Oil tank and cylinder of a wall-hung hand lubrication pump. Heights run up from its closed end, plan positions from the pump axis.
- Holds at least 300 cc to the rim.
- Wall 37 mm behind the axis: four M6 on an 85 mm square, lower pair 18 up.
- Plunger 24.96 enters from below; inner end stops 29 up. Its 17.4 mm spring seats 34.5 up.
- Pump head: recess 32.2 x 3.2, four M5 on a 47.5 circle, 54° from front, 38° from back.
- Side ports: M10 x 1, left and right, 2 behind the axis, 32 up.
- Inlet valve: M10 x 1 on the axis, sealing face 47.5 up.
- Two 10 mm strainers, 23 before and behind the axis, down to 5 up.
- Cover 115 up: 70 square, M3 on a 60.5 square.
- Front window centred 52.5 up: flange 51.6 x 18.6, M2.5 on 27 x 25.
- Cylinder test 22 bar; coolant splash.
- 10,000 a year.

Tank and cylinder are one casting, so no joint lies between the bore and its ports. At 10,000 a year a die casting tool with four slides is justified, and A380 keeps the part light. Bore, sealing faces and threads are machined afterwards.

Walls are 2.8 mm and the floor 3.5 mm, with 1° of draft. The cylinder wall is at least 3 mm: at 22 bar, 2.2 × 12.5 / 3 = 9 MPa.

The 25 mm bore ends in a shoulder 29 mm up, which stops the plunger. A 20 mm pocket runs on to 34.5 mm for the spring. The 4 mm cross drillings meet this pocket near its top, so most air leaves with the oil.

Ribs 17 mm wide carry the side ports and part the tank's bottom into two sumps, one for each strainer. They are cored from below to keep the metal even. The window screws end blind in two inner ribs, so they cannot leak.

The model, in build123d:

```python
"""Tank body. Z = 0 is the closed end and Z points down, so heights in the tank are -Z; Y points to the front."""

from math import cos, radians, sin, sqrt, tan
from build123d import *

BODY_L, MOUTH, WALL, FLOOR = 115, 70, 2.8, 3.5
TAPER, SIDE_DRAFT, DRAFT = 1, 0.6, 2
FRONT_R, BACK_R, END_R, BLEND = 3, 5, 2, 1.2
FOOT_PITCH, FOOT_FROM_END, FOOT_W, FOOT_H = 85, 18, 15, 7
FOOT_HOLE, FOOT_CBORE, FOOT_CBORE_H = 6.5, 11, 3.5  # for M6 socket screws
PORT_AT, PORT_Y, PORT_FACE, PORT_BOSS_D, PORT_DEPTH = 32, -2, 34.5, 15, 13
PORT_D, PORT_PITCH, PORT_THREAD_L = 10, 1, 10  # M10 x 1, faced for a DIN 7603 ring
CROSS_D = 4
BORE, BORE_END, BORE_LEAD = 25, 29, 1
POCKET_D, POCKET_END = 20, 34.5  # the spring's seat, level with the cross drillings so that air leaves by them
BARREL_D, CROWN_END, RIB_W = 31, 38, 17  # the ribs carry the ports, and part the tank's bottom into two sumps
INLET_BOSS_D, INLET_TOP, INLET_FLOOR, INLET_THREAD_L = 17, 47.5, 37.5, 8.5
RELIEF_AT, RELIEF_L, RELIEF_W, RELIEF_END = 22.5, 12, 11, 23.5  # the port ribs are cored from below
PAD_H, SPIGOT_D, SPIGOT_H = 0.5, 32, 3  # seat of the pump head
HEAD_PCD, HEAD_SCREW_ANGLES, HEAD_BOSS_D, HEAD_BOSS_END = 47.5, (36, 144, 232, 308), 9, 14.5
M5_CORE, M5_DEPTH, M5_THREAD_L = 4.2, 12, 10.5
M3_CORE = 2.5
M3_DEPTH = 8.5
M3_THREAD_L = 7
M25_CORE = 2.05
M25_DEPTH = 6.6
M25_THREAD_L = 5.6
DRILL_TIP = 118
WINDOW_AT, WINDOW_RUN, WINDOW_W = 52.5, 33, 10
WINDOW_SCREWS_X, WINDOW_SCREWS_Y = 27, 25
WINDOW_RIB_W, WINDOW_RIB_H = 7.5, 9  # keeps the screw holes blind
LENS_FLANGE_W = 18.6
LENS_PLAY = 0.5
WINDOW_RECESS = 1.2
COVER_SCREWS = 60.5
CORNER_LAND = 1.8
CUP_D = 60


def slope(angle):
    return tan(radians(angle))


def polar(r, angle):
    return r * cos(radians(angle)), r * sin(radians(angle))


PARTING_Y = BACK_R - MOUTH / 2
FEET = [(side * FOOT_PITCH / 2, -FOOT_FROM_END - k * FOOT_PITCH) for side in (-1, 1) for k in (0, 1)]
HEAD_SCREWS = [polar(HEAD_PCD / 2, angle) for angle in HEAD_SCREW_ANGLES]
PORTS = [Pos(side * PORT_FACE, PORT_Y, -PORT_AT) * Rot(0, side * 90, 0) for side in (-1, 1)]
CORNER_SCREWS = [(x * COVER_SCREWS / 2, y * COVER_SCREWS / 2) for x in (-1, 1) for y in (-1, 1)]
WINDOW_SCREWS = [(x * WINDOW_SCREWS_X / 2, y * WINDOW_SCREWS_Y / 2) for x in (-1, 1) for y in (-1, 1)]
FRONT = Plane((0, MOUTH / 2 - BODY_L * slope(TAPER), 0), x_dir=(0, -slope(TAPER), 1), z_dir=(0, 1, slope(TAPER)))
WINDOW = FRONT.location * Pos(-WINDOW_AT, 0)
UP = (Align.CENTER, Align.CENTER, Align.MIN)
DOWN = (Align.CENTER, Align.CENTER, Align.MAX)


def profile(corners, plane=Plane.XZ):
    """A face through corners (u, v) or (u, v, corner radius)."""
    with BuildSketch() as sketch:
        with BuildLine():
            Polyline([c[:2] for c in corners], close=True)
        make_face()
        for c in corners:
            if len(c) == 3 and c[2]:
                fillet(sketch.vertices().sort_by_distance(c[:2])[0], c[2])
    face = sketch.face()
    return plane.from_local_coords(face if face.normal_at().Z > 0 else -face)


def drilled(d, depth, thread_d=0, thread_l=0, tip=DRILL_TIP):
    """A blind hole down from z = 0, with its thread at the major diameter."""
    mouth = [(thread_d / 2, 0), (thread_d / 2, -thread_l), (d / 2, -thread_l)] if thread_d else [(d / 2, 0)]
    with BuildPart() as hole:
        revolve(profile([(0, 0), *mouth, (d / 2, -depth), (0, -depth - d / 2 * slope(90 - tip / 2))]), Axis.Z)
    return hole.part


def oval(width):
    with BuildSketch() as sketch:
        SlotCenterToCenter(WINDOW_RUN, width)
    return sketch.face()


def outline(inset=0, back_r=0, front_r=0):
    """The tank's section at its mouth; the sides lean in from the parting line."""
    half = MOUTH / 2 - inset
    back, front = (half - (y - PARTING_Y) * slope(SIDE_DRAFT) for y in (-half, half))
    return profile([(-back, -half, back_r), (back, -half, back_r), (front, half, front_r), (-front, half, front_r)], Plane.XY)


def inner_outline(inset, corner_r=0):
    """The section further in, which passes inside the cover's screws."""
    with BuildSketch() as sketch:
        add(outline(inset))
        across = COVER_SCREWS * sqrt(2) - 2 * (CORNER_LAND + inset)
        Rectangle(across, across, rotation=45, mode=Mode.INTERSECT)
        if corner_r:
            fillet(sketch.vertices(), corner_r)
    return sketch.face()


def tank_room():
    """The oil space, round the barrel and its ribs and bosses."""
    floor = Plane((0, 0, -FLOOR), x_dir=(-1, 0, 0), z_dir=(0, 0, -1))
    with BuildPart() as room:
        extrude(inner_outline(WALL, 4).moved(Pos(0, 0, -BODY_L)), BODY_L - FLOOR, taper=TAPER)
        barrel, boss = BARREL_D / 2, INLET_BOSS_D / 2
        revolve(profile([(0, 0), (barrel + CROWN_END * slope(TAPER), 0), (barrel, -CROWN_END, 2), (boss + 0.3, -CROWN_END),
                         (boss, -INLET_TOP), (0, -INLET_TOP)]), Axis.Z, mode=Mode.SUBTRACT)
        rib, rib_top = RIB_W / 2, -PORT_AT - RIB_W / 2
        root = rib + PORT_AT * slope(TAPER)
        extrude(profile([(-root, 0), (root, 0), (rib, rib_top, rib - 1), (-rib, rib_top, rib - 1)], Plane.YZ.shift_origin((0, PORT_Y, 0))), MOUTH / 2, both=True, mode=Mode.SUBTRACT)
        with BuildSketch(floor):
            with Locations(HEAD_SCREWS):
                Circle(HEAD_BOSS_D / 2)
        extrude(amount=HEAD_BOSS_END - FLOOR, taper=DRAFT, mode=Mode.SUBTRACT)
        with BuildSketch(floor):
            with Locations((0, FRONT.origin.Y)), GridLocations(WINDOW_SCREWS_Y, 0, 2, 1):
                SlotOverall(2 * WINDOW_RIB_H, WINDOW_RIB_W, rotation=90)
        extrude(amount=WINDOW_AT + WINDOW_SCREWS_X / 2, taper=TAPER, mode=Mode.SUBTRACT)
        fillet(room.edges() - room.edges().group_by(Axis.Z)[0], BLEND)
    return room.part


def tank_casting():
    with BuildPart() as body:
        extrude(outline(back_r=BACK_R).moved(Pos(0, 0, -BODY_L)), BODY_L, taper=TAPER)
        fillet([e for e in body.edges() if e.length > MOUTH + 1 and e.center().Y > 0], FRONT_R)
        fillet(body.edges().group_by(Axis.Z)[-1], END_R)
        feet = Plane.XZ.offset(-PARTING_Y)
        with BuildSketch(feet):
            for x, z in FEET:
                with Locations((x - (FOOT_W / 2 if x > 0 else -FOOT_W / 2), z)):
                    SlotCenterToCenter(FOOT_W, FOOT_W)
            Rectangle(MOUTH - 2 * BACK_R - 2, 2 * BODY_L, mode=Mode.SUBTRACT)
        extrude(amount=FOOT_H, taper=DRAFT)
        with Locations(feet), Locations(FEET):
            Cone(FOOT_CBORE / 2, FOOT_CBORE / 2 - 0.2, FOOT_CBORE_H, align=UP, mode=Mode.SUBTRACT)
            Cone(FOOT_HOLE / 2 + 0.4, FOOT_HOLE / 2, FOOT_H, align=UP, mode=Mode.SUBTRACT)
        with Locations(PORTS):
            Cone(PORT_BOSS_D / 2 + WALL * slope(30), PORT_BOSS_D / 2, WALL, align=DOWN)
        Cylinder(CUP_D / 2, PAD_H, align=UP)
        Cylinder(SPIGOT_D / 2, PAD_H + SPIGOT_H, align=UP)
        add(tank_room(), mode=Mode.SUBTRACT)
        with BuildSketch(Plane.XY.offset(PAD_H)):
            with Locations((-RELIEF_AT, PORT_Y), (RELIEF_AT, PORT_Y)):
                RectangleRounded(RELIEF_L, RELIEF_W, 2)
        extrude(amount=-RELIEF_END - PAD_H, taper=DRAFT, mode=Mode.SUBTRACT)
        pocket_end = POCKET_D / 2 - (POCKET_END - BORE_END) * slope(3)
        revolve(profile([(0, 0), (POCKET_D / 2, 0), (POCKET_D / 2, -BORE_END), (pocket_end, -POCKET_END, 0.8), (0, -POCKET_END)]), Axis.Z, mode=Mode.SUBTRACT)
        extrude(oval(WINDOW_W).moved(WINDOW), -WALL - 0.5, taper=4, mode=Mode.SUBTRACT)
        extrude(oval(LENS_FLANGE_W + 2 * LENS_PLAY).moved(WINDOW), -WINDOW_RECESS, taper=10, mode=Mode.SUBTRACT)
    return body.part


top = PAD_H + SPIGOT_H
with BuildPart() as body:
    add(tank_casting())
    lead = BORE / 2 + BORE_LEAD * slope(30)
    revolve(profile([(0, top), (lead, top), (BORE / 2, top - BORE_LEAD), (BORE / 2, -BORE_END), (0, -BORE_END)]), Axis.Z, mode=Mode.SUBTRACT)
    with Locations(Plane.XY.offset(PAD_H)), Locations(HEAD_SCREWS):
        add(drilled(M5_CORE, M5_DEPTH, 5, M5_THREAD_L), mode=Mode.SUBTRACT)
    with Locations(Pos(0, 0, -BODY_L) * Rot(0, 180, 0)), Locations(CORNER_SCREWS):
        add(drilled(M3_CORE, M3_DEPTH, 3, M3_THREAD_L), mode=Mode.SUBTRACT)
    with Locations(WINDOW), Locations(WINDOW_SCREWS):
        add(drilled(M25_CORE, M25_DEPTH, 2.5, M25_THREAD_L), mode=Mode.SUBTRACT)
    with Locations(Pos(0, 0, -INLET_TOP) * Rot(0, 180, 0)):
        add(drilled(PORT_D - PORT_PITCH, INLET_TOP - INLET_FLOOR, PORT_D, INLET_THREAD_L, tip=180), mode=Mode.SUBTRACT)
        Cylinder(CROSS_D / 2, INLET_TOP - BORE_END, align=DOWN, mode=Mode.SUBTRACT)
    with Locations(PORTS):
        add(drilled(PORT_D - PORT_PITCH, PORT_DEPTH, PORT_D, PORT_THREAD_L), mode=Mode.SUBTRACT)
        Cylinder(CROSS_D / 2, PORT_FACE, align=DOWN, mode=Mode.SUBTRACT)

result = body.part
```
